- Joins a roll motor's output to the two legs that hold a camera cradle.
- Datum: the roll axis and the motor's front face. "Ahead" is toward the camera.
- Output: 56 mm flange, its face 8 mm ahead, with a 25 mm spigot, four M4 threads on a 44 mm circle, and a 4 mm dowel 22 mm to the right.
- Motor body: 89.6 mm across at the front.
- Legs: inner faces 112 mm either side. Each has a seat 5 mm ahead, with two M5 threads at 120.5 mm, 8 mm above and below centre, and a dowel at 125 mm. A lip starts at 129 mm.
- An 8 mm stop pin sits 37 mm to the right.
- A 5 mm cable runs from the hollow output to the left leg.
- The camera swings past 28 mm ahead; a 4 mm cover goes between, held to the beam's front by two M3 screws 26 mm above and below the roll axis.
- Load: about 50 N at each leg's tip, 274 mm ahead of the beam's middle.
- 20 a year.

Each leg twists its half of the beam with 50 N × 0.27 m = 13.5 N m, so twist decides the section. I mill the beam from 6061 bar on both faces, 26 mm thick, with arms 32 mm high and a middle 64 mm high round the flange.

The back is recessed over the motor's nose and the flange, so the beam reaches 5 mm behind the motor's face and only 21 mm ahead of it. That leaves room for the cover and the camera.

The front has lightening pockets 11 mm deep. They leave solid bar of 15 × 32 mm, where the twist gives about 7.5 MPa and moves the leg's tip about 0.3 mm. A groove on the same side carries the cable.

Each end is a tongue 10 mm thick that lies on the leg's seat. It stops 0.3 mm short of the leg's lip, so that the leg can bear on the beam's shoulder at 112 mm and nowhere else sideways. Dowels set the height and M5 × 16 cap screws clamp it.

Round dowel holes and countersunk screws would spoil this. Round holes have only about 0.01 mm of play, and countersunk heads centre themselves, so both would hold the legs sideways too and could keep them off the shoulders. So both holes at 125 mm are slots, 4.02 mm high and 4.3 mm long sideways, which give the dowels 0.15 mm of play each way. The four cap screws sit in flat counterbores, 10 mm wide and 5.2 mm deep, and have 0.25 mm of play each way in their 5.5 mm holes. Each leg is pushed against its shoulder before its screws are tightened.

The model, in CadQuery:

```python
"""Fork beam. The roll axis is y, which runs backward, away from the camera; the motor's front face is at y = 282. x points left and z up."""

import cadquery as cq

ROLL_AT = 282
FORK_X, LEG_T, FORK_H, BEAM_Y, LAP = 134, 22, 32, (261, 287), (17, 10)
LAP_SCREWS, LAP_DOWEL, LAP_RELIEF = [(120.5, -8), (120.5, 8)], (125, 0), 0.3
DRUM_SCREWS = [(0, -26), (0, 26)]
MOTOR_R = 48
FLANGE_Z = 8
FLANGE_R = 28
FLANGE_BOLT_R = 22
SHAFT_D = 25
FLANGE_DOWEL = (-FLANGE_BOLT_R, 0)
STOP_R = 37
DOWEL_FITS = (3.98, 4.02)
STOP_PIN_FIT = 7.98


def both_sides(points):
    return [*points, *[(-x, z) for x, z in reversed(points)]]


front, back = BEAM_Y
inner, flange = FORK_X - LEG_T, ROLL_AT - FLANGE_Z
tip = inner + LAP[0] - LAP_RELIEF  # each leg seats on the shoulder, and the tongue ends clear of it

# Both planes face -y: out of the beam at the front, into it at the back.
front_plane = cq.Workplane("XZ", origin=(0, front, 0))
back_plane = cq.Workplane("XZ", origin=(0, back, 0))

corners = [(18, -32), (36, -FORK_H / 2), (tip, -FORK_H / 2), (tip, FORK_H / 2), (36, FORK_H / 2), (18, 32)]
beam = (
    back_plane.polyline(both_sides(corners)).close().extrude(back - front)
    .edges("|Y and (>Z or <Z)").fillet(14)
    .edges("|Y").edges(cq.selectors.BoxSelector((-40, front, -20), (40, back, 20))).fillet(10)
)

# motor, flange and shaft
beam = (
    beam.copyWorkplane(back_plane)
    .pushPoints([(0, 0)]).circle(MOTOR_R + 1.5).cutBlind(back - (ROLL_AT - 1))
    .pushPoints([(0, 0)]).circle(FLANGE_R + 0.5).cutBlind(back - flange)
    .copyWorkplane(front_plane)
    .pushPoints([(0, 0)]).hole(SHAFT_D)
)
beam = (
    beam.copyWorkplane(front_plane)
    .polarArray(FLANGE_BOLT_R, 45, 360, 4).cboreHole(4.5, 8, 7)
)
beam = (
    beam.copyWorkplane(front_plane)
    .pushPoints(DRUM_SCREWS).hole(3, 10)
    .pushPoints([(35, 0)]).slot2D(70 + 11, 11).cutBlind(-7)
)

# laps and pockets
beam = (
    beam.copyWorkplane(front_plane)
    .pushPoints(both_sides([((inner + 140) / 2, 0)])).rect(140 - inner, 40).cutBlind(-(back - LAP[1] - front))
)
pockets = (
    front_plane.pushPoints(both_sides([((55 + inner - 4) / 2, 0)])).rect(inner - 4 - 55, 24).extrude(-11)
    .edges("|Y").fillet(5.5)
)
beam = beam.cut(pockets)  # shallow, so that 15 x 32 of solid bar carries the twist
beam = (
    beam.copyWorkplane(front_plane)
    .pushPoints([(112.5, 0)]).slot2D(25 + 11, 11).cutBlind(-9)
    .pushPoints(both_sides(LAP_SCREWS)).hole(5.5)
    .copyWorkplane(back_plane)
    .pushPoints(both_sides(LAP_SCREWS)).circle(5).cutBlind(5.2)  # flat seats for cap screws, which don't centre the leg
)
# slots that set the leg's height, and leave it free to reach the shoulder
dowel_slots = (
    back_plane.pushPoints(both_sides([LAP_DOWEL])).rect(2 * 2.15, DOWEL_FITS[1]).extrude(LAP[1])
    .edges("|Y").fillet(1.5)
)
beam = beam.cut(dowel_slots)

beam = (
    beam.copyWorkplane(front_plane)
    .pushPoints([FLANGE_DOWEL]).hole(DOWEL_FITS[1])
    .pushPoints([(-STOP_R, 0)]).hole(STOP_PIN_FIT)
)

result = beam
```
